A folding tool must snap shut and snap open, and this piece provides the force and the open stop. From the tool's axle, with x toward the handle's open side and y toward the head, the tang's two flats lie 6.1 mm from the axle and the round between them 7.6 mm. Each flat is felt at a corner 4.2 mm off centre. Fixed 4 mm pins stand at (-6.5, 54) and (-1.3, 71.5), and the shut tool rests on another at (-5, 15). The handle's back is x = -11. Hold the tool with at least 0.15 Nm shut and 0.2 Nm open. The open tool's shoulder arrives at y = -5.5, about 8 mm behind the axle, with 560 N. The tool's layer is 2 mm thick; one layer is double. Five per product: 300,000 a year.

At 300,000 a year this should be a flat blank with no forming: 420 stainless, 2 mm thick, blanked, pierced and hardened to 48 HRC. Two side by side serve the double layer.

It is a rocker. An eye 9 mm across turns on the pin at (-6.5, 54). The tail beyond it is shaped to overlap the last pin by 0.7 mm, so fitting that pin loads the spring and presses the long arm on the tang.

The arm tapers from 4.8 mm at the eye to 2.9 mm near the tang, which spreads the bending. Turning the tool lifts it 1.5 mm, with an estimated peak of 137 N. At 35 mm from the axle, where the arm is 3.8 mm wide, that gives about 1,010 MPa; this hardness should yield near 1,340. The thin part also passes 1.1 mm behind the rest pin.

The arm's square end, at y = -5.5, is the open tool's stop.

CAD program (CadQuery, mm):

```python
"""Backspring."""

import cadquery as cq

BACK_X = -12
AXLE_AT = (-1, -108)
PIN_D = 4
PIN_HOLE = 4.1
TOOL_T = 2
TANG = 6.1
SHOULDER_Y = 5.5
FULCRUM_AT = (-6.5, 54)
SPRING_EYE_R = 4.5
SPRING_ARM = [(-TANG, 6, 2), (-8.1, 11, 5), (-8.1, 19, 50), (-6.2, FULCRUM_AT[1], 0)]  # inner face
TAIL_AT, TAIL_ANGLE, TAIL_W, TAIL_L = (-1.3, 71.5), 10, (2.6, 4.8), (2, 17)  # the dowel in front of the tail; lengths past it and before it
PRELOAD = 0.7  # the spring is drawn free, its tail so far into that dowel
SPRING_BACK = BACK_X - AXLE_AT[0]


def outline(corners):
    """A face through corners (x, y, radius)."""
    points = [c[:2] for c in corners]
    shape = cq.Sketch().polygon([*points, points[0]])
    for x, y, r in corners:
        if r:
            shape = shape.reset().vertices(cq.selectors.NearestToPointSelector((x, y, 0))).fillet(r)
    return shape.reset()


def plate(corners):
    """A plate through corners (x, y, radius)."""
    return cq.Workplane("XY").placeSketch(outline(corners)).extrude(TOOL_T / 2, both=True)


def backspring():
    """An arm whose face bears on the tang and whose end stops the open tool, an eye, and a tail."""
    (tip, root), (past, before) = TAIL_W, TAIL_L
    arm = plate([(SPRING_BACK, FULCRUM_AT[1], 0), (SPRING_BACK, -SHOULDER_Y, 1), (-TANG, -SHOULDER_Y, 1), *SPRING_ARM])
    tail = (
        plate([(0, -before, 0), (0, past, 1), (-tip, past, 1), (-root, -before, 0)])
        .translate((PRELOAD - PIN_D / 2, 0, 0))
        .rotate((0, 0, 0), (0, 0, 1), -TAIL_ANGLE)
        .translate((*TAIL_AT, 0))
    )
    eye = cq.Workplane("XY").moveTo(*FULCRUM_AT).circle(SPRING_EYE_R).extrude(TOOL_T / 2, both=True)
    return (
        arm.union(eye)
        .union(tail)
        .edges("|Z")
        .filter(lambda e: 1 < abs(e.Center().y - FULCRUM_AT[1]) <= SPRING_EYE_R + 0.01)
        .fillet(4)
    )


pin_hole = cq.Workplane("XY").moveTo(*FULCRUM_AT).circle(PIN_HOLE / 2).extrude(TOOL_T, both=True)

result = backspring().cut(pin_hole)
```
